The load-bearing inside of a treadmill's handrail, which reaches rearward from one end only. Datum: the front end of its socket.

- Socket: square, 39.6 mm inside and 86 mm deep, open to the rear.
- Two M8 screws come up through the socket's floor, 18 and 60 mm behind the datum. They pull on a threaded steel bar inside this part, 18 mm wide and 9.5 mm thick.
- Soft foam is moulded round it behind the socket. The foam is 59 mm wide at its slim end and needs walls over 5 mm.
- The handrail ends in a sloping face, 40 degrees from level with its top leaning forward. It crosses this part's axis 717 mm behind the datum.
- Load: 900 N downwards, up to 750 mm behind the datum.
- Two to a machine, 6,000 a year.

This is a cantilever. The load acts 664 mm behind the socket's mouth, which makes 598 N m there. A square tube of 38.1 mm with a 4 mm wall slides into the socket and has a section modulus of about 5,160 mm³: 116 MPa. In S355 that leaves a factor of three. The tip sags about 4 mm.

A square tube can't turn in its socket, and its flat underside beds on the socket's floor when the screws pull it down. That takes up the 1.5 mm of play. The two 8.5 mm screw holes are in the lower wall only, inside the socket.

The rear end is sawn at 40 degrees to match the handrail's sloping face, so the steel supports the foam right to the end and doesn't stick out of it. At the slim end the foam is still about 10 mm thick on each side.

The tube is sawn and drilled, the threaded bar is welded into its front end, and both are powder coated.

The part in OpenSCAD (millimetres):

```openscad
// Handrail core.
//
// x runs forward, and the datum, the front end of the socket, is at x = 1698.
// The tube's axis lies on y = z = 0; TIP and CORE_Z give heights above the floor.

$fn = 96;

TIP = [942, 1083];
TIP_SLOPE = 40;
CORE = [38.1, 38.1, 4, 6];
CORE_Z = 1116;
SOCKET_X = [1612, 1698];
CORE_BOLT_X = [1638, 1680];

CORE_X = [TIP[0] + (CORE_Z - TIP[1]) / tan(TIP_SLOPE), SOCKET_X[1]];

module rounded_rect(w, h, r) {
    offset(r = r)
        square([w - 2 * r, h - 2 * r], center = true);
}

module box_tube(section, start, end) {
    w = section[0];
    h = section[1];
    wall = section[2];
    r = section[3];
    translate([start, 0, 0])
        rotate([90, 0, 90])
            linear_extrude(height = end - start)
                difference() {
                    rounded_rect(w, h, r);
                    rounded_rect(w - 2 * wall, h - 2 * wall, r - wall);
                }
}

// Bolt holes through the bottom wall
module bolt_holes() {
    for (x = CORE_BOLT_X)
        translate([x, 0, -CORE[1] / 2 - 0.5])
            cylinder(d = 8.5, h = CORE[2] + 1);
}

// All that lies above the slope at the tip
module above() {
    reach = 50;
    rise = reach * tan(TIP_SLOPE);
    translate([CORE_X[0], 0, 0])
        rotate([90, 0, 0])
            linear_extrude(height = 2 * CORE[0], center = true)
                polygon([[-reach, -rise], [reach, rise], [-reach, rise]]);
}

module core() {
    difference() {
        box_tube(CORE, CORE_X[0] - 40, CORE_X[1]);
        bolt_holes();
        above();
    }
}

core();
```
